At both ends of a 180 degree swing, an actuator shaft has to be halted by something fixed to it that lands on a set screw. Take the shaft axis as datum.

- Shaft seat: ground, 10.03 mm round, with a flat 4.215 mm from the axis
- Between the pinion's end and the bearing's inner ring there are 8 mm
- Two M4 set screws, 7.25 mm to the left and right of the axis, end 4 mm below it in flat points 2.5 mm across; along the shaft, their centres are 3.5 mm from the pinion's end
- At one end of the swing the flat faces left, at the other right; it passes over the top
- Hardest blow 1,020 N on a screw, in alternating directions; no rocking on the shaft
- All of it turns inside a 22 mm round opening
- Fitted with a 5 kN bench press

Make 10,000 a year.

One nose can serve both screws: it is 8 mm wide, so each flank lies 4 mm from the axis and meets a screw squarely at either end of the swing. It reaches 9.5 mm out, past the edge of the screw's point at 8.5. With its corners rounded, it sweeps a radius of about 10.2 mm inside the 11 mm opening.

The hub is 13 mm across and 7.5 thick, which leaves 0.5 mm to the bearing. Radii of 2 mm blend the nose into it.

I mill it from 42CrMo4 bar that is sold at 30 HRC, so no heat treatment follows and the bore keeps its size. One broach cuts round and flat together, 10 H7 and 4.2 mm. Both are then 0.015 mm a side tighter than the shaft, and neither direction of blow finds play. The flat also lets the stopper on at one angle only. Its press force still needs a test against the 5 kN.

CAD program (build123d, mm):

```python
"""Stopper. A hub on z = 0 with its nose toward +X. The flat in its bore lets it onto the shaft at one angle only."""

from build123d import *

LEAD_IN = 0.3
COLLAR_D = 10  # the bore; the shaft's seat is 0.03 larger
STOPPER_FLAT = 4.2  # from the axis to the flat in the bore
STOPPER_D, STOPPER_T = 13, 7.5
NOSE_W, NOSE_REACH, NOSE_R, NOSE_ROOT_R = 8, 9.5, 0.5, 2


def turned(*outline):
    """A solid of revolution about Z from (radius, z) corners."""
    with BuildPart(mode=Mode.PRIVATE) as solid:
        with BuildSketch(Plane.XZ):
            Polygon(*outline, align=None)
        revolve(axis=Axis.Z)
    return solid.part


def countersink(d):
    """A 90 degree cone down from z = 0."""
    return turned((0, 0), (0, -d / 2), (d / 2, 0))


def stopper_bore():
    with BuildSketch(mode=Mode.PRIVATE) as bore:
        Circle(COLLAR_D / 2)
        with Locations((STOPPER_FLAT, 0)):
            Rectangle(COLLAR_D, COLLAR_D, align=(Align.MIN, Align.CENTER), mode=Mode.SUBTRACT)
    return bore.sketch


with BuildPart() as stopper:
    with BuildSketch():
        Circle(STOPPER_D / 2)
        Rectangle(NOSE_REACH, NOSE_W, align=(Align.MIN, Align.CENTER))
        fillet(vertices().group_by(Axis.X)[-2], NOSE_ROOT_R)
        fillet(vertices().group_by(Axis.X)[-1], NOSE_R)
        add(stopper_bore(), mode=Mode.SUBTRACT)
    extrude(amount=STOPPER_T)
    with Locations(Plane.XY.offset(STOPPER_T), -Plane.XY):
        add(countersink(COLLAR_D + 2 * LEAD_IN), mode=Mode.SUBTRACT)

result = stopper.part
```
